On a router's moving carriage, something must hold the free end of a cable drag chain, which pulls with less than 10 N, sideways or down, as it travels. The carriage offers two M4 threads 16 mm apart in an upright face; the chain's end link, 26 mm wide, hangs with its flat top 17 mm below those threads and its centre line 36 mm out from the face, and has two M4 holes 14 mm apart along that line. Over the threads a plate juts 42 mm out from the same face, with its underside 7.36 mm above their centres. The yearly need is 120, for dusty workshops.

An L of folded sheet reaches both faces with one bend. It is cut by laser from 3 mm DC01 steel, 30 mm wide, bent once with a 3 mm inside radius, and powder coated.

The upright leg is 24 mm high, with its two holes 17 mm above the underside on which the chain hangs. That leaves 7 mm above the holes' centres and a gap of 0.36 mm under the jutting plate, just more than the 0.25 mm by which the leg can shift up on its screws, so it can't be made taller. The foot is 48 mm long and covers the end link almost to its outer edge. Its holes lie 36 mm out and 14 mm apart.

The load is small. 10 N downward at 36 mm gives 0.36 N m, and at the upright's two holes 21 mm of width is left, so the stress is about 11 MPa. Thinner sheet would carry that too. All four holes are 4.5 mm, which leaves some play to line up the chain.

The model, in build123d:

```python
"""X chain bracket."""

from build123d import *

CLEAR = {3: 3.4, 4: 4.5, 5: 5.5, 6: 6.6, 8: 9}
BLOCK_H = {15: 28, 20: 30}
GANTRY_Y = 418
CARRIAGE_REAR = GANTRY_Y - BLOCK_H[20]
END_LINK_SCREW = 7
X_CHAIN_AT = (-345, 424)
BRACKET_W, BRACKET_T, BRACKET_R, BRACKET_H, BRACKET_SCREW = 30, 3, 3, 24, (8, 17)
UP, DOWN, LEFT, RIGHT, FRONT, REAR = (Vector(v) for v in ((0, 0, 1), (0, 0, -1), (-1, 0, 0), (1, 0, 0), (0, -1, 0), (0, 1, 0)))
X_BRACKET_REACH = X_CHAIN_AT[1] - CARRIAGE_REAR


def mouths(points, out=UP):
    return Locations(*[Plane(origin=p, z_dir=out) for p in points])


def folded(points, thickness, radius, plane):
    """The section of bent sheet along the middle line through points."""
    with BuildSketch(plane) as section:
        with BuildLine():
            FilletPolyline(*points, radius=radius + thickness / 2)
        trace(line_width=thickness)
    return section.sketch


def plain_holes(points, d, depth=None, out=UP):
    with mouths(points, out):
        Hole(d / 2, depth)


reach = X_BRACKET_REACH

t = BRACKET_T / 2
with BuildPart() as bracket:
    extrude(folded([(t, BRACKET_H), (t, t), (reach + 12, t)], BRACKET_T, BRACKET_R, Plane.YZ), BRACKET_W / 2, both=True)
    plain_holes([(s * END_LINK_SCREW, reach, 0) for s in (-1, 1)], CLEAR[4])
    plain_holes([(s * BRACKET_SCREW[0], 0, BRACKET_SCREW[1]) for s in (-1, 1)], CLEAR[4], out=REAR)

result = bracket.part
```
